Design the piece that stays on the rack rail and offers two M6 studs for a device's ear. Datum: centre of the rail's middle hole, on the rail's back face. Square holes, 9.5 mm (9.2 to 9.89), lie at 0 and ±15.875 mm vertically; the rail is 2.0 to 3.2 mm thick. The piece goes in from behind by hand, under 20 N, holds itself there and comes out for reuse.

The ear is 2 mm thick, with 6.35 mm slots at ±15.875, and may stand 1 mm off the rail. A nut clamps it on each stud: M6 x 1 thread from 3.35 to 16.15 mm inside its clamping face, behind a 6.5 mm clearance bore.

Each stud carries 50 N downward; the lower also takes 450 N outward for years. Room once fitted: 44.45 mm high, 18 wide, 25 deep behind the rail. Indoors, humid, non-conducting. 500,000 a year.

Studs, latch and spring are one injection moulding in PA6-GF30: it insulates, and 500,000 a year pays for a tool with slides that form the threads.

The studs pass through the outer holes, which leaves the middle one for two hooks. They span 13.65 mm and must close by 4.45 mm to pass a 9.2 mm hole, so they sit on a U spring reaching 21.5 mm back, which the fitter pinches. The fixed hook's tongue has a fold at its root and gives 0.6 mm either way, to suit every rail.

Bosses 1.9 mm high stay inside the thinnest rail. They are 7.9 mm tall, so the body can lift while the 1 mm fixed catch passes.

Collars 6.2 mm across reach 6.05 mm forward, so the whole ear rests on them even on a 3.2 mm rail. The thread root, 17.3 mm², sees 450 / 17.3 = 26 MPa from the overhang alone, under the 30 MPa I allow for years.

The part in CadQuery (millimetres):

```python
"""Body. The origin is the brief's datum; in the rack -x is up, and -y points forward, to the ear."""

from math import cos, radians, sin, tan
import cadquery as cq

DRAFT, WALL_DRAFT = 0.5, 1
RAIL_HOLE, HOLE_PITCH = 9.5, 15.875
STUD_XS = (-HOLE_PITCH, HOLE_PITCH)
RAIL_T, THICK_RAIL_T, EAR_T = 2, 3.2, 2  # the thinnest rail, the thickest, and a usual ear
LIP_T = 0.85  # the hooks' lips lie flat between rail and ear, as thin as the mould fills
BRIDGE_L, BRIDGE_W, END_W = 43, 14.8, 11
WAIST_L = 20  # over this length it keeps its full width and depth
BLEND_R, CORNER_R = 25, 0.8
PLATE_T, END_T = 1.2, 1.4
RIB_DEPTH, RIB_T = 3.2, 1.4
RIB_R = 0.3
WINDOW_START, WINDOW_END, WINDOW_W, WINDOW_R = -11, 12.4, 10.2, 0.3
ARROW_X, ARROW_R, ARROW_H = -18.6, 1.2, 0.3  # points up in the rack
BOSS_W, BOSS_H, BOSS_CORNER_R, BOSS_EDGE_R = RAIL_HOLE - 0.5, 1.9, 0.7, 0.6
BOSS_L = 7.9  # short on top, so that the body lifts and the fixed lip passes a hole of 9.2
BOSS_DROP = (RAIL_HOLE - BOSS_L) / 2  # resting on the hole's lower edge, a boss centres its stud
COLLAR_D, COLLAR_R = 6.2, 0.2  # enters the M6 slot of the device's ear
COLLAR_END = THICK_RAIL_T + LIP_T + EAR_T  # the whole ear lies on the collar on every rail
THREAD_D, PITCH, CREST_D, THREAD_PLAY = 6, 1, 5.8, 0.08  # ISO metric M6-6g with a round root
RUN_OUT, STUD_TIP, TIP_L, TIP_D = 0.8, 18.6, 1.2, 4.5  # the thread fades into a cone at the collar
CORING_D, CORING_DEPTH, CORING_DRAFT = 3.4, 5.5, 8  # hollows the stud's thick root
THREAD_START = COLLAR_END + RUN_OUT
BEND_T, HOOK_W, LOOP_W = 1.5, 7.8, 5.5
LEG_TAPER = 0.5  # degrees by which the legs thin from the bend
LOOP_R, LOOP_Y = 4.2, 17.3
FIXED_X = RAIL_HOLE / 2
LOOP_X = FIXED_X - LOOP_R - LOOP_Y * tan(radians(DRAFT))
SPLAY = 7.5  # degrees that the free leg stands open: the hole preloads it by about 1.5 mm
FREE_TIP_X, FREE_REACH, FREE_STEM_T = -7.9, 2.1, 1.1
UNDERCUT = 8  # degrees that its lip leans back, so that it lies flat when latched
CURL_R, CROOK_R = 1.5, 0.3
CATCH, FIXED_REACH = 1, (RAIL_T + THICK_RAIL_T) / 2
LEAD_IN = 0.2  # a chamfer at its tip; the rest of its front is flat, and bears the ear straight over the rail
THROAT, THROAT_L, THROAT_R = THICK_RAIL_T + 0.1, 1.6, 0.2
STEM_R, STEM_TAPER = 0.5, 0.1  # the stem is rounded into the tongue, and thins toward the catch
STEM_X, LIP_X = FIXED_X - 0.3, FIXED_X + CATCH  # the stem stays clear of the hole's edge
SET_BACK, TONGUE_T, KNEE_R = 0.6, 1, 2
FOLD_H, FOLD_GAP, FOLD_T = 5.1, 2, 1.2  # a fold at its root keeps the strain low
FOLD_LEAN, FOLD_R = 0.05, 0.8
FOLD_X = WINDOW_END - FOLD_GAP / 2 - FOLD_LEAN


def leg(depth, lean, side, y):
    """A point of a leg at y, or where it leaves the bend. depth: 0 on its outer face, 1 on its inner one."""
    radius, a = LOOP_R - depth * BEND_T, radians(lean + depth * LEG_TAPER)
    x0, y0 = LOOP_X + side * radius * cos(a), LOOP_Y + radius * sin(a)
    return (x0, y0) if y is None else (x0 + side * (y0 - y) * tan(a), y)


def fixed_leg(depth, y=None):
    return leg(depth, DRAFT, 1, y)


def free_leg(depth, y=None):
    return leg(depth, SPLAY, -1, y)


def free_lip(x, depth):
    """A point of the free hook's lip at x. depth: 0 on its underside, 1 on its front."""
    return x, -FREE_REACH - depth * LIP_T + (free_leg(0, -FREE_REACH)[0] - x) * tan(radians(UNDERCUT))


def strip_outline(*ys):
    """The spring from the side: widest at the bridge's face, narrowing toward the bend and, by their draft, the hooks."""
    narrowing = (HOOK_W - LOOP_W) / 2 / (LOOP_Y + LOOP_R)
    half = [(y, HOOK_W / 2 - abs(y) * (narrowing if y > 0 else tan(radians(WALL_DRAFT)))) for y in ys]
    return half + [(y, -z) for y, z in reversed(half)]


def rounded(*corners):
    """The edges of a closed outline. corners: points, each with its fillet's radius, or None for a point amid an arc."""
    stops = []
    for i, (point, radius) in enumerate(corners):
        here = cq.Vector(*point)
        if radius:
            before = (cq.Vector(*corners[i - 1][0]) - here).normalized()
            after = (cq.Vector(*corners[(i + 1) % len(corners)][0]) - here).normalized()
            half = before.getAngle(after) / 2
            reach = radius / tan(half)
            middle = here + (before + after).normalized() * (radius / sin(half) - radius)
            stops += [(here + before * reach, False), (middle, True), (here + after * reach, False)]
        else:
            stops.append((here, radius is None))
    edges, start, middle = [], stops[0][0], None
    for point, amid in stops[1:] + stops[:1]:
        if amid:
            middle = point
        else:
            edges.append(cq.Edge.makeLine(start, point) if middle is None
                         else cq.Edge.makeThreePointArc(start, middle, point))
            start, middle = point, None
    return edges


def drafted(edges, draft, *heights):
    """A solid through sections of a counter-clockwise outline, which its draft narrows away from z = 0."""
    up, sections = cq.Vector(0, 0, 1), []
    for z in heights:
        lift, inset = cq.Vector(0, 0, z), abs(z) * tan(radians(draft))
        corners, section = [], []
        for before, after in zip(edges[-1:] + edges[:-1], edges):
            a, b = up.cross(before.tangentAt(1)), up.cross(after.tangentAt(0))
            corners.append(after.startPoint() + lift + (a + b) * (inset / (1 + a.dot(b))))
        for edge, start, end in zip(edges, corners, corners[1:] + corners[:1]):
            if edge.geomType() == "LINE":
                section.append(cq.Edge.makeLine(start, end))
            else:
                middle = edge.positionAt(0.5) + lift + up.cross(edge.tangentAt(0.5)) * inset
                section.append(cq.Edge.makeThreePointArc(start, middle, end))
        sections.append(section)
    faces = [cq.Face.makeFromWires(cq.Wire.assembleEdges(section)) for section in (sections[0], sections[-1])]
    for section, following in zip(sections, sections[1:]):
        for a, b in zip(section, following):
            if a.geomType() == "LINE":
                side = [a.startPoint(), a.endPoint(), b.endPoint(), b.startPoint()]
                faces.append(cq.Face.makeFromWires(cq.Wire.makePolygon(side, close=True)))
            else:
                faces.append(cq.Face.makeRuledSurface(a, b))
    return cq.Workplane(obj=cq.Solid.makeSolid(cq.Shell.makeShell(faces)))


def sketch(edges):
    return cq.Sketch().face(cq.Wire.assembleEdges(edges))


def fold(radius, top):
    """Three points of an arc over the top of the tongue's fold."""
    return [(FOLD_X - radius, top - radius), (FOLD_X, top), (FOLD_X + radius, top - radius)]


def spring_feature():
    """The body's U spring with both hooks, and the tongue that carries it."""
    crook, step = free_leg(0, -FREE_REACH), (free_leg(0, 0)[0] + FREE_STEM_T, 0)
    curl, front, back = free_lip(crook[0] + FREE_STEM_T, 1), -FIXED_REACH - LIP_T, SET_BACK + TONGUE_T
    inside, outside = fold(FOLD_GAP / 2, FOLD_H - FOLD_T), fold(FOLD_GAP / 2 + FOLD_T, FOLD_H)
    knee, heel, instep = fixed_leg(0, back), (inside[0][0] - FOLD_LEAN, SET_BACK), (outside[0][0] - FOLD_LEAN, back)
    ankle = (outside[2][0] + FOLD_LEAN, PLATE_T - 0.1)  # the fold's foot lies inside the plate
    strip = rounded(
        (fixed_leg(0), 0), ((LOOP_X, LOOP_Y + LOOP_R), None), (free_leg(0), 0),
        (crook, CROOK_R), (free_lip(FREE_TIP_X, 0), 0), (free_lip(FREE_TIP_X, 1), CROOK_R), (curl, CURL_R),
        (step, 0), (free_leg(1, 0), 0),
        (free_leg(1), 0), ((LOOP_X, LOOP_Y + LOOP_R - BEND_T), None), (fixed_leg(1), 0),
        (fixed_leg(1, front), CROOK_R), ((LIP_X - LEAD_IN, front), 0), ((LIP_X, front + LEAD_IN), 0),
        ((LIP_X, SET_BACK), 0), (heel, FOLD_R),
        (inside[0], 0), (inside[1], None), (inside[2], 0),
        ((WINDOW_END + 0.02, 0.1), 0), ((ankle[0] + 1, 0.1), 0), ((ankle[0] + 1, ankle[1]), 0), (ankle, FOLD_R),
        (outside[2], 0), (outside[1], None), (outside[0], 0),
        (instep, FOLD_R), (knee, KNEE_R),
    )
    side = (
        cq.Workplane("YZ")
        .polyline(strip_outline(LOOP_Y + LOOP_R + 1, 0, front - 1)).close()
        .extrude(BRIDGE_L / 2, both=True)
    )
    return drafted(strip, DRAFT, -HOOK_W / 2 - 1, 0, HOOK_W / 2 + 1).intersect(side)


def throat_feature(length):
    """The room under the fixed lip. It runs out through one rib, which it notches"""
    room = rounded(((-STEM_TAPER, 0), THROAT_R), ((THROAT_L, 0), THROAT_R),
                   ((THROAT_L, THROAT), STEM_R), ((0, THROAT), STEM_R))
    return drafted(room, -DRAFT, 0, -length).translate((STEM_X, -FIXED_REACH, HOOK_W / 2 + 0.1))


def stud_feature():
    """One of the body's studs, along z from the bridge's face, with its moulded right-hand M6 thread."""
    collar, crest = COLLAR_D / 2, CREST_D / 2
    height = PITCH * cos(radians(30))  # of the thread's sharp V, ISO 68
    apex, clear = (THREAD_D - THREAD_PLAY) / 2 - 7 / 8 * height, crest + 0.05
    mouth = (clear - apex) * tan(radians(30))
    vee = rounded(((apex, 0), height / 6), ((clear, -mouth), 0), ((clear, mouth), 0))
    helix = cq.Workplane(obj=cq.Wire.makeHelix(PITCH, PITCH, crest))
    groove = cq.Workplane("XZ").placeSketch(sketch(vee)).sweep(helix, isFrenet=True)
    stud = (
        cq.Workplane("XZ")
        .polyline([(0, COLLAR_END), (crest, COLLAR_END), (crest, STUD_TIP - TIP_L), (TIP_D / 2, STUD_TIP), (0, STUD_TIP)])
        .close()
        .revolve(360, (0, 0, 0), (0, 1, 0))
    )
    for turn in range(round((STUD_TIP - COLLAR_END) / PITCH) + 1):
        stud = stud.cut(groove.translate((0, 0, COLLAR_END + (turn - 0.7) * PITCH)))
    bulge = COLLAR_R * (1 - sin(radians(45)))
    root = (
        cq.Workplane("XZ")
        .moveTo(0, BOSS_H / 2)
        .lineTo(collar + COLLAR_R, BOSS_H / 2)
        .lineTo(collar + COLLAR_R, BOSS_H)
        .threePointArc((collar + bulge, BOSS_H + bulge), (collar, BOSS_H + COLLAR_R))
        .lineTo(collar, COLLAR_END)
        .lineTo(collar - RUN_OUT, THREAD_START)
        .lineTo(0, THREAD_START)
        .close()
        .revolve(360, (0, 0, 0), (0, 1, 0))
    )
    # The root's fillet ends at the boss's short side
    kept = (
        cq.Workplane("YZ", origin=(BOSS_DROP - BOSS_L / 2 + BOSS_H * tan(radians(WALL_DRAFT)), 0, 0))
        .rect(3 * STUD_TIP, 3 * STUD_TIP)
        .extrude(STUD_TIP)
    )
    return stud.union(root.intersect(kept))


end, waist = BRIDGE_L / 2, WAIST_L / 2
spring, throat, stud = spring_feature(), throat_feature(BRIDGE_W), stud_feature()
back = cq.Workplane("XZ", origin=(0, PLATE_T, 0))

# Bridge, widest in the middle, hollowed at the back to leave a rib along each edge
half = [((end, END_W / 2), CORNER_R), ((waist, BRIDGE_W / 2), BLEND_R),
        ((-waist, BRIDGE_W / 2), BLEND_R), ((-end, END_W / 2), CORNER_R)]
outline = cq.Wire.assembleEdges(rounded(*half, *[((-x, -z), radius) for (x, z), radius in half]))
hollow = (
    cq.Workplane("XZ", origin=(0, RIB_DEPTH, 0))
    .placeSketch(cq.Sketch().face(outline.offset2D(-RIB_T)[0]))
    .extrude(RIB_DEPTH - PLATE_T, taper=WALL_DRAFT)
)
plan = rounded(((-end, 0), 0), ((end, 0), 0), ((end, END_T), 0), ((waist, RIB_DEPTH), BLEND_R),
               ((-waist, RIB_DEPTH), BLEND_R), ((-end, END_T), 0))
body = (
    cq.Workplane(cq.Plane(origin=(0, 0, 0), xDir=(1, 0, 0), normal=(0, 1, 0)))
    .placeSketch(cq.Sketch().face(outline))
    .extrude(RIB_DEPTH, taper=WALL_DRAFT)
    .cut(hollow)
    .edges().filter(lambda e: abs(e.Center().y - PLATE_T) < 0.01)
    .fillet(RIB_R)
    .intersect(cq.Workplane("XY").placeSketch(sketch(plan)).extrude(BRIDGE_W, both=True))
)

# Window, and in it the tongue that carries the spring
window = (
    cq.Workplane("XZ", origin=((WINDOW_START + WINDOW_END) / 2, 0, 0))
    .rect(WINDOW_END - WINDOW_START, WINDOW_W)
    .extrude(-RIB_DEPTH)
    .edges("|Y").fillet(WINDOW_R)
)
body = body.cut(window).union(spring).cut(throat)

# Bosses
boss_outlines = (
    cq.Sketch()
    .push([(x + BOSS_DROP, 0) for x in STUD_XS])
    .rect(BOSS_L, BOSS_W)
    .reset()
    .vertices().fillet(BOSS_CORNER_R)
    .reset()
)
bosses = (
    cq.Workplane("XZ")
    .placeSketch(boss_outlines)
    .extrude(BOSS_H, taper=WALL_DRAFT)
    .faces("<Y").edges().fillet(BOSS_EDGE_R)
)
body = body.union(bosses)

# Studs, cored from the back
for x in STUD_XS:
    body = body.union(stud.rotate((0, 0, 0), (1, 0, 0), 90).translate((x, 0, 0)))
coring = (
    back.pushPoints([(x, 0) for x in STUD_XS])
    .circle(CORING_D / 2)
    .extrude(CORING_DEPTH, taper=CORING_DRAFT)
)
body = body.cut(coring)

# Arrow on the back
arrow = (
    back.transformed(rotate=(0, 0, 180), offset=(ARROW_X, 0, 0))
    .polygon(3, 2 * ARROW_R)
    .extrude(-ARROW_H)
)
body = body.union(arrow)

result = body
```
